- A steam steriliser's lid is held by eight M12 × 1.75 bolts. This nut tightens one of them by gloved hand, without tools.
- It presses on a lug with a round seat, 23 mm across and 1.5 mm deep, cut by a 13 mm slot for the bolt. The seat keeps the nut from sliding outward.
- With the lid tight, the bolt's end stands 35.5 mm above the floor of the seat.
- The lid's domed side stands 33 mm from the bolt's axis. The nut has to turn past it.
- Pull: up to 5.9 kN, in the cold water test.
- Torque: an estimated 3.5 N m with paste on the thread.
- The nut reaches 134 °C and is wiped with disinfectant.
- 12,000 a year.

Hand tightening asks for a wide handle, and the seat asks for a small round foot. One investment casting in 304 gives both, and 12,000 a year pay for its wax tool. The foot is then faced, and the hub drilled and tapped.

- The hub is 22 mm across, 1 mm less than the seat, and 28 mm high, with thread all the way.
- The loop is 7.5 mm thick. Its legs start 3 mm above the foot, so they turn clear of the lug while the foot sits 1.5 mm deep.
- The legs spread to 65.5 mm overall, less than 33 mm from the axis, so they turn past the dome. At 58 mm between their centres, 3.5 N m takes 60 N on each side.
- The crossbar's underside is 57 mm above the foot. That leaves 22 mm over the bolt's end, and a 29 mm opening above the hub for gloved fingers.

The part in build123d (millimetres):

```python
"""Loop nut."""

from math import radians, tan
from build123d import *

BOLT_D = 12
NUT_D, NUT_H, LOOP_D, LOOP_H, LOOP_R, LOOP_SLOPE = 22, 28, 7.5, 61, 13, 42


def rod(d, low, high):
    return Solid.make_cylinder(d / 2, high - low, Plane.XY.offset(low))


def swept(path, d, wall=0):
    """Rod or tube along a wire."""
    with BuildPart() as body:
        with BuildSketch(Plane(path @ 0, z_dir=path % 0)):
            Circle(d / 2)
            if wall:
                Circle(d / 2 - wall, mode=Mode.SUBTRACT)
        sweep(path=path)
    return body.part


def bent(corners, radius, d, wall=0):
    with BuildLine() as line:
        FilletPolyline(*corners, radius=radius)
    return swept(line.wire(), d, wall)


def nut_casting(stock=0):
    knee = NUT_H - 2
    corner = NUT_D / 2 + (LOOP_H - knee) / tan(radians(LOOP_SLOPE))
    side = [(NUT_D / 2, 3), (NUT_D / 2, knee), (corner, LOOP_H)]
    with BuildPart() as nut:
        add(rod(NUT_D, -stock, NUT_H), rotation=(0, 0, 90))
        add(bent([(x, 0, z) for x, z in side] + [(-x, 0, z) for x, z in side[::-1]], LOOP_R, LOOP_D))
    return nut.part


sheet = nut_casting()
holes = [(0, 0, BOLT_D)]
face = Location()
depth = 2 * NUT_H + 2

with BuildPart() as plate:
    add(sheet)
    add([face * Pos(x, y) * rod(d, -depth / 2, depth / 2) for x, y, d in holes], mode=Mode.SUBTRACT)

result = plate.part
```
